Grease from the planetary gears must not reach the motor that surrounds them. Please design the wall between the two.

Datum is the rear end of the fixed ring gear, which is 73.6 mm outside and has an M70 x 0.75 internal thread 4.3 mm deep. The planet carrier turns inside: 52 mm across, with screw heads up to 1.35 mm behind the datum. The planets sweep a 68 mm circle and end 5.9 mm ahead of it. A rotor nose, 14 mm in diameter, passes through the middle at 1,800 rpm. The rotor's disc faces the wall 4.5 mm behind the datum, with an annular recess round the nose, 23 mm across and 1.9 mm deep. The rotor's bore round the ring gear is 74.4 mm. When the rotor is out for service, the stator stays in: its bore is 84 mm, and its winding stands up to 6.5 mm behind the datum.

The wall carries no load beyond its own tightening. It has to come off for service. Yearly need: 1,000.

With no load to carry, the wall only has to be thin, round and removable. It is turned from 6061-T6, with thread, shoulder and bore cut in one chucking, so the bore runs true to the nose.

A threaded skirt 3.6 mm long enters the ring gear, stops on its end face, and stays 2.3 mm clear of the planets. The wall itself is 1.5 mm thick. It clears the carrier's screw heads by 0.65 mm and the rotor disc by 1 mm.

A rubbing seal would cost torque at 1,800 rpm, so the bore leaves 0.25 mm round the nose. A hexagon 19 mm across flats stands 2.4 mm up from the wall and enters the rotor's recess by 1.4 mm. It makes the grease path turn back on itself, and it is also where a socket grips. Its corners clear the recess by 0.5 mm. The socket's face must be ground flat, so that it holds the hexagon over its full height. A flat spanner won't do: the stator's winding stands 3 mm above the wall, in the way of its handle.

The model, in CadQuery:

```python
"""Gear cover. Screws into the ring gear and keeps the grease in; its hexagon makes a labyrinth with the rotor hub.

Z is the common axis and points to the rear; the datum, the ring gear's rear end, lies at z = 32.5 (RING_END).
"""

import math
import cadquery as cq

EDGE = 0.3
LEAD_IN = 0.5
FINE_RUN_OUT = 1.2
FINE_RELIEF = 0.6
RING_R = 36.8
RING_END = 32.5
GEAR_COVER_THREAD_R, GEAR_COVER_SKIRT, GEAR_COVER_Z = 35, (33.3, 28.9), (34.5, 36)  # M70 x 0.75
GAP_SEAL, GEAR_COVER_HEX, GEAR_COVER_END = 0.25, 19, 38.4
NOSE_R = 7

GEAR_COVER_BORE_R = NOSE_R + GAP_SEAL
GEAR_COVER_SECTION = [
    GEAR_COVER_SKIRT,
    (GEAR_COVER_THREAD_R - LEAD_IN, GEAR_COVER_SKIRT[1]),
    (GEAR_COVER_THREAD_R, GEAR_COVER_SKIRT[1] + LEAD_IN),
    (GEAR_COVER_THREAD_R, RING_END - FINE_RUN_OUT),
    (GEAR_COVER_THREAD_R - FINE_RELIEF, RING_END - FINE_RUN_OUT),
    (GEAR_COVER_THREAD_R - FINE_RELIEF, RING_END),
    (RING_R, RING_END),
    (RING_R, GEAR_COVER_Z[1] - LEAD_IN),
    (RING_R - LEAD_IN, GEAR_COVER_Z[1]),
    (0, GEAR_COVER_Z[1]),
    (0, GEAR_COVER_Z[0]),
    (GEAR_COVER_SKIRT[0], GEAR_COVER_Z[0]),
]

hexagon = (
    cq.Workplane("XY", origin=(0, 0, GEAR_COVER_Z[1]))
    .polygon(6, 2 * GEAR_COVER_HEX / math.sqrt(3))
    .extrude(GEAR_COVER_END - GEAR_COVER_Z[1])
)

cover = (
    cq.Workplane("XZ")
    .polyline(GEAR_COVER_SECTION)
    .close()
    .revolve(360, (0, 0), (0, 1))
    .union(hexagon)
    .faces(">Z")
    .workplane(origin=(0, 0, GEAR_COVER_END))
    .hole(2 * GEAR_COVER_BORE_R)
    .faces(">Z")
    .edges("%CIRCLE")
    .chamfer(EDGE)
)

result = cover
```
